On our tilting table, one disc shows the tilt angle and clamps the tilt. It turns with a trunnion inside a fixed cheek. Distances are from the cheek's outer face, radii from the tilt axis, angles counterclockwise from the right.

The cheek has a 100 mm bore, and its face is flat out to 109 mm radius. The trunnion ends 6 mm inside that face. Two 10 m6 pins stand in it at 33 mm radius, at 90 and 270 degrees, and reach 5 mm beyond the face. A central M20 bolt pulls the disc against the cheek, so the disc must slide on the pins.

A fixed vernier, 2 mm thick, lies on the cheek outside 106.3 mm radius, its zero at 165 degrees. It splits one degree into 2 minute steps. Play between disc and pins must cost less than one such step.

Expect coolant. Make 120 a year.

The disc has to slide on its pins and yet follow them to within 2 minutes, so the pin holes matter most. They are 10.02 mm, held to JS5. That leaves at most 0.018 mm of play, and 0.018 / 33 is 1.9 minutes. I ream them in line with the trunnion's, then open them until the disc slides.

It is turned from C45 and satin chromed against coolant.

- **Rim:** 212 mm in diameter, 0.3 mm inside the vernier. One degree is 1.85 mm there.
- **Lines:** engraved 0.15 mm deep from the cheek side. They are 4.5 to 6.8 mm long, as the vernier hides the first 2 mm.
- **Figures:** 0, 10 and so on to 90, engraved 5 mm high beyond the ends of the ten-degree lines, counterclockwise from the line at 165 degrees. Without them the disc can't tell 30 degrees from 40. Each stands upright as it passes the vernier's zero.
- **Spigot:** 5 mm long, and 99.8 mm in the 100 mm bore, so the pins locate the disc. It stops 1 mm short of the trunnion, so the bolt's pull goes into the cheek.
- **Body:** 30 mm thick, spanning the cheek's bore, with a 21 mm hole for the bolt.

The model, in FreeCAD:

```python
"""Scale disc."""

from math import cos, degrees, radians, sin, tan

import FreeCAD as App
import Part
from FreeCAD import Vector

DOWN = Vector(0, 0, -1)
SCALE_PLAY = 0.02
BREAK = 0.5


def polar(r, angle, z):
    return Vector(r * cos(radians(angle)), r * sin(radians(angle)), z)


def circle_of(r, count, z, start=0):
    return [polar(r, start + 360 * k / count, z) for k in range(count)]


TICK_LENGTHS = (2.5, 3.6, 4.8)
LINE_DEPTH, LINE_ANGLE = 0.15, 60  # the fine lines that are read against a vernier
FAR_DISC_T = 30
TRUNNION_D = 100
DISC_D = 212
DISC_SPIGOT = 5
TRUNNION_SCREW_R = 33
SEAM_Z, SEAM_W, SEAM_DEPTH = 20, 1, 0.3  # line round the scale disc
VERNIER_T = 2
VERNIER_ZERO = 165
FIGURE_W, FIGURE_H, FIGURE_LINE, FIGURE_GAP = 3, 5, 0.5, 1

# Straight strokes, as (x, y, width, height) on a grid 1 wide and 2 high, and the figures 0 to 9 made of them
HEAD, WAIST, FOOT, LEFT, RIGHT = (0, 2, 1, 0), (0, 1, 1, 0), (0, 0, 1, 0), (0, 0, 0, 2), (1, 0, 0, 2)
HIGH_LEFT, HIGH_RIGHT, LOW_LEFT, LOW_RIGHT = (0, 1, 0, 1), (1, 1, 0, 1), (0, 0, 0, 1), (1, 0, 0, 1)
FIGURES = [
    (HEAD, FOOT, LEFT, RIGHT),
    (RIGHT,),
    (HEAD, WAIST, FOOT, HIGH_RIGHT, LOW_LEFT),
    (HEAD, WAIST, FOOT, RIGHT),
    (WAIST, HIGH_LEFT, RIGHT),
    (HEAD, WAIST, FOOT, HIGH_LEFT, LOW_RIGHT),
    (HEAD, WAIST, FOOT, LEFT, LOW_RIGHT),
    (HEAD, RIGHT),
    (HEAD, WAIST, FOOT, LEFT, RIGHT),
    (HEAD, WAIST, FOOT, HIGH_LEFT, RIGHT),
]


def turn(points):
    """Revolves a section, given as (r, z), about z."""
    section = Part.makePolygon([Vector(r, 0, z) for r, z in points + points[:1]])
    return Part.Face(section).revolve(Vector(0, 0, 0), Vector(0, 0, 1), 360)


def scale_marks(count, step, first=0):
    """Angle and length of each tick; every fifth and tenth is longer."""
    return [(first + k * step, TICK_LENGTHS[(k % 5 == 0) + (k % 10 == 0)]) for k in range(count)]


def vee(r, angle, z):
    """Section of a fine line on a rim."""
    half = degrees(2 * LINE_DEPTH * tan(radians(LINE_ANGLE / 2)) / r)
    points = [polar(r - LINE_DEPTH, angle, z), polar(r + LINE_DEPTH, angle - half, z), polar(r + LINE_DEPTH, angle + half, z)]
    return Part.Face(Part.makePolygon(points + points[:1]))


def scribe(shape, r, z, marks):
    """Fine lines on a rim of radius r, from z along the axis."""
    return shape.cut([vee(r, angle, z).extrude(Vector(0, 0, length)) for angle, length in marks])


def number(value, r, z, angle):
    """Cutters for a number on a rim of radius r, which reads from z along the axis, with its head clockwise."""
    step, rise = FIGURE_W - FIGURE_LINE, (FIGURE_H - FIGURE_LINE) / 2
    cutters = []
    for k, figure in enumerate(str(value)):
        for x, y, w, h in FIGURES[int(figure)]:
            corner = Vector(r - LINE_DEPTH, FIGURE_H / 2 - FIGURE_LINE - (y + h) * rise, z + k * (FIGURE_W + FIGURE_GAP) + x * step)
            cutter = Part.makeBox(2 * LINE_DEPTH, h * rise + FIGURE_LINE, w * step + FIGURE_LINE, corner)
            cutter.rotate(Vector(0, 0, 0), Vector(0, 0, 1), angle)
            cutters.append(cutter)
    return cutters


TILT_MARKS = [(angle, length + VERNIER_T) for angle, length in scale_marks(360, 1, VERNIER_ZERO)]

SEAM = [
    (DISC_D / 2, SEAM_Z - SEAM_DEPTH),
    (DISC_D / 2 - SEAM_DEPTH, SEAM_Z),
    (DISC_D / 2 - SEAM_DEPTH, SEAM_Z + SEAM_W),
    (DISC_D / 2, SEAM_Z + SEAM_W + SEAM_DEPTH),
]
spigot_r = (TRUNNION_D - 0.2) / 2
bore_r = 21 / 2
SCALE_DISC = [
    (bore_r, -DISC_SPIGOT),
    (spigot_r - BREAK, -DISC_SPIGOT),
    (spigot_r, -DISC_SPIGOT + BREAK),
    (spigot_r, 0),
    (DISC_D / 2 - BREAK, 0),
    (DISC_D / 2, BREAK),
    *SEAM,
    (DISC_D / 2, FAR_DISC_T - BREAK),
    (DISC_D / 2 - BREAK, FAR_DISC_T),
    (bore_r, FAR_DISC_T),
]

disc = turn(SCALE_DISC)

# Dowels
dowel_d = 10 + SCALE_PLAY  # the disc slides on them
sink_r = 10 / 2 + BREAK
for p in circle_of(TRUNNION_SCREW_R, 2, FAR_DISC_T, 90):
    disc = disc.cut(Part.makeCylinder(dowel_d / 2, DISC_SPIGOT + FAR_DISC_T, p, DOWN))
    disc = disc.cut(Part.makeCone(sink_r, 0, sink_r, p, DOWN))

# Figures, beyond the ends of the ten-degree lines
figure_z = VERNIER_T + TICK_LENGTHS[-1] + FIGURE_GAP
disc = disc.cut([c for tilt in range(0, 91, 10) for c in number(tilt, DISC_D / 2, figure_z, VERNIER_ZERO + tilt)])

disc = scribe(disc, DISC_D / 2, 0, TILT_MARKS)

result = disc
Part.show(result)
```
